Each leg of a 13 kg drone ends in a plain aluminium tube, 15.875 mm outside with a 1.6 mm wall, sawn square. It needs a foot.

Datum is the tube's end, on its axis. The leg meets level ground at 38° from plumb, but the drone also lands on slopes up to 15°, on concrete, gravel and grass. The worst landing puts 191 N on one foot. The sawn edge must not cut through, and the foot must not drop off in flight, yet it should come off by hand for replacement. With the legs folded for transport, the axes of neighbouring feet are 82 mm apart. Sun, ozone and -10 to +40 °C. 800 a year.

The ground can meet the leg at anything from about 23 to 53°, so the sole is a ball, 33 mm across. It touches in the same way at every angle.

The tube's end stops 4 mm below the ball's centre, with 12.5 mm of rubber beyond it on the axis. The ground meets the ball to one side of that, where 9.7 mm of rubber at 23° and 7.8 mm at 53° take the landing and keep the sawn edge from the ground. Above the ball the foot narrows to a collar, 26 mm across at the top. The socket is 33 mm deep and 15.5 mm wide, so it stretches by 0.4 mm over the tube. That grips without glue and can still be pulled off.

EPDM stands sun and ozone and stays soft in the cold. The foot is pressed in a mould that parts at the ball's widest ring. The upper half also forms the socket, so the tool needs no slides, and 800 a year pay for it.

The part in FreeCAD (millimetres):

```python
"""Foot. The origin is the ball's centre, z points up the tube, and the tube's end is at z = -4."""

import FreeCAD as App
import Part
from FreeCAD import Vector

UP = Vector(0, 0, 1)
FOOT_D, FOOT_TOP_D, FOOT_H, FOOT_BORE, FOOT_FLOOR = 33, 26, 29, 15.5, -4

ball = Part.makeSphere(FOOT_D / 2, Vector(0, 0, 0), UP, -90, 0, 360)

# The turned piece through corners (diameter, z)
corners = [(FOOT_D, 0), (FOOT_D - 0.4, 3), (FOOT_D - 2, 4), (FOOT_TOP_D, FOOT_H)]
cones = [
    Part.makeCone(d1 / 2, d2 / 2, z2 - z1, Vector(0, 0, z1), UP)
    for (d1, z1), (d2, z2) in zip(corners, corners[1:])
]
foot = ball.multiFuse(cones).removeSplitter()

top_edge = [e for e in foot.Edges if e.BoundBox.ZMin > FOOT_H - 0.01]
foot = foot.makeFillet(1.5, top_edge)

bore = Part.makeCylinder(FOOT_BORE / 2, 2 * FOOT_H, Vector(0, 0, FOOT_FLOOR), UP)

result = foot.cut(bore)
Part.show(result)
```
